- Closes the gear train of a hobby servo, guides its output and mounts it to a panel.
- Datum, mm: X from the lead end, Y from the mid-plane, Z from the base. The 30 x 12 body below ends at Z 18.1; its locating lip, 1.1 in from the sides, rises to Z 18.9 inside this part.
- Panel face at Z 20.5: two 4.2 grommets, 36.2 apart about X 15, with 2 mm screws.
- Output, X 9.8: wheel 9.72 across to Z 28; thrust land 8 dia on it to Z 28.1; journal 5.7 dia above that; arm from Z 31.3. Side load 55 N with the rod 19.5 out.
- A lug on the output, radius 4.7, Z 28.1 to 29, 24° wide, points to the lead end at centre. Stop it at 98° each way against 0.32 N m.
- Pins to be held: 1.2 dia at X 16, top Z 29.9; 0.8 dia at X 22, top Z 25.2. Their gears end at Z 28.1 and 24.0, with wheels up to 9.82 and 9.84 across.
- Four 1.4 screws, 1.7 in from the sides, reach Z 22.8.
- Dusty, damp air; 200,000 a year.

The gears set the roofline. A roof at Z 26.2 covers the far gear, and only the output and the middle pin need more height, so a tower and a lower hump rise over them. The tower is cut flush with the body's sides. The side walls are scalloped to about 0.9 mm beside the wheels.

It is a PC-ABS injection moulding, parted under the tabs. Bore, pin seats and stops all stand on one core, which keeps them in line with each other.

The output bore is 5.78 mm and closed all round for 1.7 mm, so 55 N gives 55 / (5.7 x 1.7) = 6 MPa. Below it hangs an open sleeve that takes upward thrust. The sleeve's ends lie 70° either side of the far-end direction, which stops the 24° lug at 98°.

The tabs are 1.7 mm thick, with 4.2 mm holes open to 2 mm slots. The screws form their threads in 1.15 mm pilots.

The model, in CadQuery:

```python
"""Top case."""

import math
import cadquery as cq

case_l, case_w, corner_r = 30, 12, 1.2
wall_draft = 0.5
slope = math.tan(math.radians(wall_draft))
deck_z = 18.1
top_wall = 1.05
roof_t = 1.1
thin_wall = 0.9  # over the stop lug
seam_break = 0.1
inner_r = 0.3
gear_room_r = 5.07
screw_inset = 1.7  # leaves a wall that fills beside each pilot hole
screw_pilot_d = 1.15
boss_r = 1.8
screw_pilot_tops = [24.8, 24.8, 23.4, 23.4]  # cored up to the roof
screw_places = [(x, y) for x in (screw_inset, case_l - screw_inset) for y in (screw_inset - case_w / 2, case_w / 2 - screw_inset)]
roof_z, roof_r, shoulder_x, shoulder_z, shoulder_r = 26.2, 0.4, 24.6, 23.9, 3
tower_d, tower_z, hump_d, hump_z = 13.4, 30, 11, 29.4
tab_z, tab_t, tab_l, tab_w, tab_r, tab_root_r = 20.5, 1.7, 5.6, 11, 1.8, 0.4
tab_hole_d, tab_hole_out, tab_slot_w = 4.2, 3.1, 2  # takes the usual servo grommet and its 2 mm screw
neck_d, neck_z, pip_d, pip_z = 8.2, 30.8, 2.8, 30.6
stages = [(0.2, 9, 48), (0.2, 12, 48), (0.4, 7, 23), (0.4, 8, 23)]
centres = [m * (small + large) / 2 for m, small, large in stages]
output_x = 9.8
middle_x = output_x + centres[3]
far_x = middle_x + centres[2]
end_float = 0.05
wheel_gap = 0.4
gear_gap = 0.2
pad_h = 0.1
faces = [0.9, 1.8, 2, 3.9]
hood_z = 20.4
dish_depth = 1
second_z = hood_z + pad_h + end_float - dish_depth
third_z = second_z + faces[1] + wheel_gap
output_z = third_z + faces[2] + wheel_gap - end_float
second_top = output_z - 2 * end_float
third_top = output_z + faces[3] + 2 * end_float
middle_pin_d, middle_pin_l, middle_pin_z = 1.2, 14, 15.9
far_pin_d, far_pin_l, far_pin_z = 0.8, 5.5, 19.7
pin_seat_play = 0.01
pin_float = 0.1
pin_boss_d = 2.6
pin_lead_in = 0.15
seat_lead_in = 0.25
journal_d, journal_play, thrust_d = 5.7, 0.08, 8
lug_r, lug_half, stop_r, stop_angle = 4.7, 12, 5.8, 30
travel, overtravel = 90, 8
ceiling_z = tower_z - thin_wall
sleeve_z = output_z + faces[3] + pad_h + 2 * end_float


def polar(r, angle):
    return r * math.cos(math.radians(angle)), r * math.sin(math.radians(angle))


def block(centre, length, width, r, z0, z1, angle=0):
    """A rounded rectangle drawn up from z0 to z1, its sides leaning in by the draft angle."""
    plan = cq.Sketch().rect(length, width).vertices().fillet(r)
    return cq.Workplane("XY").placeSketch(plan).extrude(z1 - z0, taper=angle).translate((centre[0], centre[1], z0))


def sector(r0, r1, start, end):
    """Part of a ring between two angles, as deep as the thrust sleeve."""
    middle = (start + end) / 2
    return (
        cq.Workplane("XY")
        .moveTo(*polar(r0, start))
        .lineTo(*polar(r1, start))
        .threePointArc(polar(r1, middle), polar(r1, end))
        .lineTo(*polar(r0, end))
        .threePointArc(polar(r0, middle), polar(r0, start))
        .close()
        .extrude(ceiling_z - sleeve_z)
        .translate((output_x, 0, sleeve_z))
    )


def turned(profile, x, y=0):
    """A solid of revolution about an upright axis through points (radius, z), closed along the axis."""
    points = [(0, profile[0][1]), *profile, (0, profile[-1][1])]
    return cq.Workplane("XZ").polyline(points).close().revolve(360, (0, 0), (0, 1)).translate((x, y, 0))


def drafted_disc(x, d, z0, z1, angle):
    """A disc drawn from z0 up or down to z1, its side leaning in by the draft angle."""
    return turned([(d / 2, z0), (d / 2 - abs(z1 - z0) * math.tan(math.radians(angle)), z1)], x)


def cored_hole(place, d, mouth, bottom, lead, lean=0):
    """A hole from z = mouth to z = bottom, with a lead-in; a deep one narrows by lean for each millimetre."""
    return turned([(d / 2 + lead, mouth), (d / 2, mouth + math.copysign(lead, bottom - mouth)), (d / 2 - lean * abs(bottom - mouth), bottom)], *place)


far_end = case_l + 1
fall = (roof_z - shoulder_z) / (case_l - shoulder_x)
sides = block((case_l / 2, 0), case_l, case_w, corner_r, tab_z, neck_z, wall_draft)

# The inside, between the walls and the corner bosses
inside = (
    cq.Workplane("XZ")
    .polyline([(0, deck_z), (far_end, deck_z), (far_end, shoulder_z - fall - roof_t), (shoulder_x, roof_z - roof_t), (0, roof_z - roof_t)])
    .close()
    .extrude(case_w / 2, both=True)
)
for x, d, z in ((output_x, tower_d, tower_z), (middle_x, hump_d, hump_z)):
    dome = drafted_disc(x, d - 2 * roof_t, roof_z - roof_t, z - roof_t, 1)
    inside = inside.union(dome.faces(">Z").edges().fillet(inner_r))
inside = inside.intersect(block((case_l / 2, 0), case_l - 2 * top_wall, case_w - 2 * top_wall, inner_r, deck_z, tower_z, wall_draft))
for x, y in screw_places:
    centre = (x + math.copysign(boss_r, x - case_l / 2), y + math.copysign(boss_r, y))
    inside = inside.cut(block(centre, 4 * boss_r, 4 * boss_r, boss_r, deck_z, tower_z, -wall_draft))

# Roof with its sloped shoulder
top_case = (
    cq.Workplane("XZ")
    .polyline([(-1, tab_z), (far_end, tab_z), (far_end, shoulder_z - fall), (shoulder_x, roof_z), (-1, roof_z)])
    .close()
    .extrude(case_w, both=True)
    .edges(cq.selectors.NearestToPointSelector((shoulder_x, 0, roof_z)))
    .fillet(shoulder_r)
    .intersect(sides)
)
top_case = (
    top_case.edges()
    .filter(lambda e: e.BoundingBox().zmin > tab_z + 1 and abs(e.Center().y) + abs(e.Center().x - shoulder_x) > 2)
    .fillet(roof_r)
)

# Tower and hump, trimmed by the drafted sides
for x, d, z in ((output_x, tower_d, tower_z), (middle_x, hump_d, hump_z)):
    drum = drafted_disc(x, d, roof_z - roof_t, z, 1).intersect(sides)
    top_case = top_case.union(drum.faces(">Z").edges().fillet(roof_r))

# Skirt under the parting line
skirt = block((case_l / 2, 0), case_l, case_w, corner_r, deck_z, tab_z)
top_case = top_case.union(skirt.faces("<Z").edges().chamfer(seam_break))

# Slotted mounting tabs
tabs = block((case_l / 2, 0), case_l + 2 * tab_l, tab_w, tab_r, tab_z, tab_z + tab_t, 1)
spread = tab_t * math.tan(math.radians(1))
for x, way in ((-tab_hole_out, -1), (case_l + tab_hole_out, 1)):
    slot = (
        cq.Workplane("YZ", origin=(x, 0, 0))
        .polyline([
            (-tab_slot_w / 2, tab_z),
            (tab_slot_w / 2, tab_z),
            (tab_slot_w / 2 + spread, tab_z + tab_t),
            (-tab_slot_w / 2 - spread, tab_z + tab_t),
        ])
        .close()
        .extrude(way * 2 * (tab_l - tab_hole_out))
    )
    tabs = tabs.cut(turned([(tab_hole_d / 2, tab_z), (tab_hole_d / 2 + spread, tab_z + tab_t)], x)).cut(slot)
top_case = top_case.union(tabs)
top_case = (
    top_case.edges("|Y")
    .filter(lambda e: abs(e.Center().z - tab_z - tab_t) < 0.01 and e.Length() > tab_w / 2)
    .fillet(inner_r)
)

# Blends under the tabs
bulge = tab_root_r * (1 - math.sqrt(0.5))
blends = (
    cq.Workplane("XZ")
    .moveTo(-tab_root_r, tab_z)
    .lineTo(case_l + tab_root_r, tab_z)
    .threePointArc((case_l + bulge, tab_z - bulge), (case_l, tab_z - tab_root_r))
    .lineTo(0, tab_z - tab_root_r)
    .threePointArc((-bulge, tab_z - bulge), (-tab_root_r, tab_z))
    .close()
    .extrude(case_w / 2 - corner_r, both=True)
)
top_case = top_case.union(blends)

# Bearing neck and the pip over the middle pin
for x, d, z0, z1 in ((output_x, neck_d, tower_z, neck_z), (middle_x, pip_d, hump_z, pip_z)):
    top_case = top_case.union(drafted_disc(x, d, z0, z1, 5))
top_case = top_case.cut(inside)

# The side walls are scalloped beside the large wheels
for x, z in ((output_x, output_z + faces[3]), (middle_x, third_z + faces[2]), (far_x, second_z + faces[1])):
    top_case = top_case.cut(turned([(gear_room_r, deck_z), (gear_room_r - (z - deck_z) * slope, z + gear_gap)], x))

# Track of the stop lug
top_case = top_case.cut(turned([(lug_r + pad_h, sleeve_z), (lug_r + pad_h, ceiling_z)], output_x))

# Seats for the two gear pins
for x, d, z0, z1, end in (
    (middle_x, middle_pin_d, tower_z - roof_t, third_top, middle_pin_z + middle_pin_l),
    (far_x, far_pin_d, roof_z - roof_t, second_top, far_pin_z + far_pin_l),
):
    mouth = z1 + 2 * end_float
    top_case = top_case.union(drafted_disc(x, pin_boss_d, z0, mouth, 5))
    top_case = top_case.cut(cored_hole((x, 0), d + pin_seat_play, mouth, end + pin_float, seat_lead_in))

# Open thrust sleeve whose two ends stop the lug past the travel, and the output's upper bearing
edge = 180 - travel - overtravel - lug_half
sleeve = sector(journal_d / 2, thrust_d / 2, -edge, edge)
for start in (edge - stop_angle, -edge):
    sleeve = sleeve.union(sector(journal_d / 2, stop_r, start, start + stop_angle))
top_case = top_case.union(sleeve)
top_case = top_case.cut(cored_hole((output_x, 0), journal_d + journal_play, sleeve_z, neck_z, pin_lead_in))

# Pilot holes for the case screws
for place, top in zip(screw_places, screw_pilot_tops):
    top_case = top_case.cut(cored_hole(place, screw_pilot_d, deck_z, top, pin_lead_in, slope))

result = top_case
```
